This piece shields a servo motor's encoder from splashes and leads its 5.2 mm cable out; 60,000 a year, at about 81 °C. From the motor's 40 mm square rear face and its axis, y upward, the encoder is 33.4 mm across and reaches 11.6 mm back, a 1 mm O-ring of 34 mm bore lies in a recess 0.8 mm deep, two M3 heads 3 mm high stand at (-15.6, 15.6) and (15.6, -15.6) mm, and keys must pass to 7 mm screw heads at (16.3, 16.3) and (-16.3, -16.3) mm. Four M2 screws at (±17.6, ±10.3) mm hold it and a lid, sealed by a gasket 0.85 x 1.45 mm; two 2.2 mm tapping screws at (±12.2, 22.6) mm also hold the lid to it; the cable leaves at y 26.9 mm, 5.6 mm back, leaning 20 degrees toward the shaft, through a tapered rubber bush under a clamp 25 mm wide, which two 2.2 mm tapping screws hold 8.9 mm to either side of the cable and which takes a 30 N pull, and its 9 x 3.7 mm plug must pass first.

A box open at the back gives access to the encoder, and moulding in flame-retardant glass-filled PBT forms it with its cable outlet. It is 13.6 mm deep, 2 mm more than the encoder.

The front opening is 33.8 mm across, so the rim covers the O-ring. The mouth behind is round, 34.8 mm across, with a duct 14.4 mm wide up to the cable; a rebate 1.15 mm deep squeezes the gasket by 0.3 mm. Two corners are scooped for the keys, and two notches 4.3 mm deep clear the M3 heads.

The cable's seat slopes 20 degrees. Its gland is a slot that narrows from 12.8 x 8 to 10.3 x 5.5 mm, enough for the plug. The walls taper at 21 degrees, one more than the slope, so an upright slide can form it. The clamp's two sloping screw holes are drilled afterwards.

CAD program (CadQuery, mm):

```python
"""Encoder cover. z runs rearward from the motor's mounting face, so the motor's rear face lies at z = 51; y points up, toward the cable."""

from math import cos, radians, sin, sqrt, tan
import cadquery as cq

FRAME = 40
CORNER_R = 2
EAR = 5
MOUNT_PCD = 46
MOUNT_ANGLE = 45
SCOOP_R, SCOOP_FLARE, SCOOP_WALL, CREASE, LIP_R = 3.6, 3, 1, 12.2, 0.4
HALF = FRAME / 2
DRAFT = 0.5
M2_CLEAR = 2.3
TAPPING_PILOT = 1.75
HOUSING_L = 49
BRACKET_PCD, BRACKET_ANGLE = 44, 135
COVER_SCREW_AT = (17.6, 10.3)
BRACKET_T = 2
BRACKET_REAR = HOUSING_L + BRACKET_T
COVER_REAR, COVER_PARTING, LIP_CUT = 64.6, 62.5, 12.9
TOWER_W, TOWER_TOP, TOWER_R = 25, 28.4, 0.8
LUG_AT, LUG_R, LUG_FRONT = (12.2, 22.6), 2.8, 57.3
NOTCH_R, NOTCH_DEPTH = 3, 4.3
SEAT_SLOPE, SEAT_Z, SEAT_END = 20, 56.6, 60.7
ROOM_R, FLANGE_R, COVER_WALL, DUCT_W, DUCT_TOP, DUCT_R = 17.4, 16.9, 1.6, 14.4, 25.2, 2.5
REBATE_W = 1.1
REBATE_DEPTH = 1.15
ROOM_DRAFT, CORING_D, CORE_PIN, CORE_PIN_AT = 1, 5, (2.2, 6.2), (10.4, 17.7)
SEAT_WALL = 3.2
GLAND = (12.8, 8)
GLAND_ANGLE = SEAT_SLOPE + 1
LID_PILOT = 6
CLAMP_PILOT = 6.3
CLAMP_SCREW_X = 8.9


def polar(r, angle):
    return r * cos(radians(angle)), r * sin(radians(angle))


def slope(length, angle):
    return length * tan(radians(angle))


MOUNT_HOLE = polar(MOUNT_PCD / 2, MOUNT_ANGLE)
BRACKET_SCREWS = [polar(BRACKET_PCD / 2, BRACKET_ANGLE + turn) for turn in (0, 180)]
COVER_SCREWS = [(i * COVER_SCREW_AT[0], j * COVER_SCREW_AT[1]) for i, j in ((1, 1), (-1, 1), (-1, -1), (1, -1))]
CORE_PINS = [(i * CORE_PIN_AT[0], j * CORE_PIN_AT[1]) for i in (1, -1) for j in (1, -1)]
LID_SCREWS = [(i * LUG_AT[0], LUG_AT[1]) for i in (1, -1)]
CLAMP_SCREWS = [(i * CLAMP_SCREW_X, 0) for i in (-1, 1)]
SEAT_PLANE = cq.Plane(
    origin=(0, TOWER_TOP - slope(SEAT_END - SEAT_Z, SEAT_SLOPE), SEAT_Z),
    xDir=(1, 0, 0),
    normal=(0, *polar(1, -SEAT_SLOPE)),
)


def at(z):
    return cq.Workplane("XY", origin=(0, 0, z))


def frame_outline(lips=True):
    """The square frame, scooped at two corners so that a key reaches the mounting screws."""
    centre = cq.Vector(*MOUNT_HOLE)
    root = centre + cq.Vector(*polar(SCOOP_R, -MOUNT_ANGLE - SCOOP_FLARE))
    lip = root + cq.Vector(*polar(SCOOP_WALL, MOUNT_ANGLE - SCOOP_FLARE))
    deep = centre - cq.Vector(*polar(SCOOP_R, MOUNT_ANGLE))
    path = cq.Workplane("XY").moveTo(HALF, -HALF)
    for s in (1, -1):
        path = (
            path.lineTo(s * HALF, s * CREASE)
            .lineTo(s * lip.x, s * lip.y)
            .lineTo(s * root.x, s * root.y)
            .threePointArc((s * deep.x, s * deep.y), (s * root.y, s * root.x))
            .lineTo(s * lip.y, s * lip.x)
            .lineTo(s * CREASE, s * HALF)
            .lineTo(-s * HALF, s * HALF)
        )
    frame = (
        cq.Sketch()
        .face(path.close().val())
        .vertices(">(1,-1,0) or <(1,-1,0)")
        .fillet(CORNER_R)
        .reset()
    )
    if lips:
        return frame.vertices(">(1,1,0) or <(1,1,0)").fillet(LIP_R).reset()
    x, y = centre.x + EAR / 2, LIP_CUT + EAR / 2
    return frame.push([(x, y), (y, x), (-x, -y), (-y, -x)]).rect(EAR, EAR, mode="s").reset()


def tower_outline():
    x, bottom = TOWER_W / 2, HALF - 1
    return (
        cq.Sketch()
        .polygon([(-x, bottom), (x, bottom), (x, TOWER_TOP), (-x, TOWER_TOP), (-x, bottom)])
        .vertices(">Y")
        .fillet(TOWER_R)
        .reset()
    )


def lug_outline():
    x, top = LUG_AT[0] + LUG_R, LUG_AT[1] + LUG_R
    return (
        cq.Sketch()
        .polygon([(-x, HALF - 1.5), (x - 2, HALF - 1.5), (x, HALF + 0.5), (x, top), (-x, top), (-x, HALF - 1.5)])
        .vertices(">Y")
        .fillet(LUG_R)
        .reset()
    )


def room_outline(grow):
    """The cover's mouth: round over the encoder, with a duct up to the cable."""
    r, x, top = ROOM_R + grow, DUCT_W / 2 + grow, DUCT_TOP + grow
    y = sqrt(r**2 - x**2)
    path = (
        cq.Workplane("XY")
        .moveTo(x, y)
        .lineTo(x, top)
        .lineTo(-x, top)
        .lineTo(-x, y)
        .threePointArc((0, -r), (x, y))
        .close()
    )
    return (
        cq.Sketch()
        .face(path.val())
        .vertices(">Y")
        .fillet(DUCT_R + grow)
        .reset()
        .vertices("<Y")
        .fillet(2 - grow)
        .reset()
    )


def pins(places, z, r, tip_r, length, direction=-1):
    """Tapered pins that stand on the plane at z."""
    pin = cq.Solid.makeCone(r, tip_r, length, cq.Vector(0, 0, 0), cq.Vector(0, 0, direction))
    return at(z).pushPoints(places).eachpoint(lambda loc: pin.moved(loc))


def core_pins(z, direction):
    """Core out the thick corners, from either face."""
    r, length = CORE_PIN[0] / 2, CORE_PIN[1]
    return pins(CORE_PINS, z, r, r - slope(length, 2 * DRAFT), length, direction)


def beyond_seat(offset=0):
    """All that lies outside the sloping seat."""
    return cq.Workplane(SEAT_PLANE).workplane(offset=offset).rect(3 * FRAME, 3 * FRAME).extrude(2 * FRAME)


def cover_room():
    """What the mould's core forms."""
    floor = BRACKET_REAR + COVER_WALL
    lean = slope(COVER_REAR - floor, DRAFT)
    return (
        at(COVER_REAR)
        .placeSketch(room_outline(0))
        .extrude(-(COVER_REAR - floor), taper=ROOM_DRAFT)
        .cut(beyond_seat(-SEAT_WALL))
        .union(at(COVER_REAR).placeSketch(room_outline(REBATE_W)).extrude(-REBATE_DEPTH))
        .union(pins([(0, 0)], BRACKET_REAR, FLANGE_R, FLANGE_R + lean / 2, COVER_WALL, 1))
        .union(pins(BRACKET_SCREWS, COVER_REAR, CORING_D / 2, CORING_D / 2 - 2 * lean, COVER_REAR - floor - NOTCH_DEPTH))
        .union(pins(COVER_SCREWS, COVER_REAR, M2_CLEAR / 2 + lean, M2_CLEAR / 2, COVER_REAR - BRACKET_REAR))
        .union(core_pins(COVER_REAR, -1))
        .union(at(COVER_REAR).pushPoints(LID_SCREWS).circle(TAPPING_PILOT / 2).extrude(-LID_PILOT))
    )


def screw_notch():
    """Room for the head of a bracket screw, open to the corner."""
    front, rear = [
        cq.Sketch().rect(2 * (r + NOTCH_R), 2 * (r + NOTCH_R)).vertices().fillet(r).reset()
        for r in (NOTCH_R, NOTCH_R - slope(NOTCH_DEPTH, 2 * DRAFT))
    ]
    x, y = BRACKET_SCREWS[0]
    return (
        cq.Workplane("XY", origin=(x - NOTCH_R, y + NOTCH_R, BRACKET_REAR))
        .placeSketch(front, rear.moved(cq.Location(cq.Vector(0, 0, NOTCH_DEPTH))))
        .loft(ruled=True)
    )


def gland():
    """The bush's tapered seat, steep enough for an upright slide to form it. Its throat, 10.3 x 5.5, passes the board plug of the finished lead."""
    return cq.Workplane(SEAT_PLANE).slot2D(*GLAND).extrude(-SEAT_WALL, taper=GLAND_ANGLE)


def moulded_cover():
    cover = at(COVER_PARTING).placeSketch(frame_outline()).extrude(-(COVER_PARTING - BRACKET_REAR), taper=DRAFT)
    for shape, front in ((tower_outline(), BRACKET_REAR), (lug_outline(), LUG_FRONT)):
        cover = cover.union(at(COVER_PARTING).placeSketch(shape).extrude(-(COVER_PARTING - front), taper=DRAFT))
    for shape in (frame_outline(lips=False), tower_outline(), lug_outline()):
        cover = cover.union(at(COVER_PARTING).placeSketch(shape).extrude(COVER_REAR - COVER_PARTING))
    return (
        cover.cut(beyond_seat())
        .cut(screw_notch())
        .cut(screw_notch().rotate((0, 0, 0), (0, 0, 1), 180))
        .cut(cover_room())
        .cut(core_pins(BRACKET_REAR, 1))
        .cut(gland())
    )


clamp_holes = cq.Workplane(SEAT_PLANE).pushPoints(CLAMP_SCREWS).circle(TAPPING_PILOT / 2).extrude(-CLAMP_PILOT)

result = moulded_cover().cut(clamp_holes)
```
